At each end of a servo rotor sits a ring with two jobs: it spaces a row of magnets evenly, and it gives metal to drill away when the finished rotor is balanced. Two a motor, 3,000 a year.

Datum: the shoulder where the shaft steps from a 12.95 neck up to the 16 rotor body.

- The ring sits on the neck, against the shoulder; up to 5 mm of neck is free.
- Six magnets start at the shoulder, on the 16 body. Each covers 44°, between radii 8.05 and 10.3, which leaves gaps of 16°.
- A band with a 20.6 bore is wound over magnets and rings together, so the outside must be flush.

The ring must not lead the magnets' field round from pole to pole. Speed is 3,000 rpm.

Steel would short the field at the magnets' ends; brass doesn't, and it is dense, so a small drilling corrects much. C360 also turns cleanly. Each ring is turned with a collar and parted off, then the collar is milled away to leave the lugs.

The ring is 3 thick with a 13 bore, which leaves 0.05 on the diameter for glue. Its outside is 20.6, flush with the magnets, so the band lies flat over both. The plain back, 3.8 wide from bore to rim, is there to be drilled.

Six lugs reach 1.5 past the shoulder, between the magnets. The gap is narrowest at the inner radius: 2 × 8.05 × sin 8° = 2.24. The lugs are 2.2 wide, so they enter and still set the spacing. Under the lugs the bore opens to 16.1, to pass over the rotor body.

The model, in build123d:

```python
"""Balance ring. Its lugs space a row of magnets; its back is drilled to balance the finished rotor."""

from build123d import *

POLES = 6
ROTOR_D = 16
MAGNET_T = 2.25
GLUE_LINE = 0.05
ROTOR_NECK = 13
MAGNET_OUT = ROTOR_D / 2 + GLUE_LINE + MAGNET_T
BALANCE_T = 3
LUG_W = 2.2
LUG_H = 1.5


def boss(d, start, end, mode=Mode.ADD):
    with Locations((0, 0, (start + end) / 2)):
        Cylinder(d / 2, abs(end - start), mode=mode)


def bore(d, start, end):
    boss(d, start, end, Mode.SUBTRACT)


with BuildPart() as part:
    boss(2 * MAGNET_OUT, 0, LUG_H)
    with PolarLocations(ROTOR_D / 2, POLES):
        Box(ROTOR_D / 2, LUG_W, 4 * LUG_H, mode=Mode.INTERSECT)
    bore(ROTOR_D + 2 * GLUE_LINE, 0, LUG_H)
    boss(2 * MAGNET_OUT, -BALANCE_T, 0)
    bore(ROTOR_NECK, -BALANCE_T, 0)

result = part.part
```
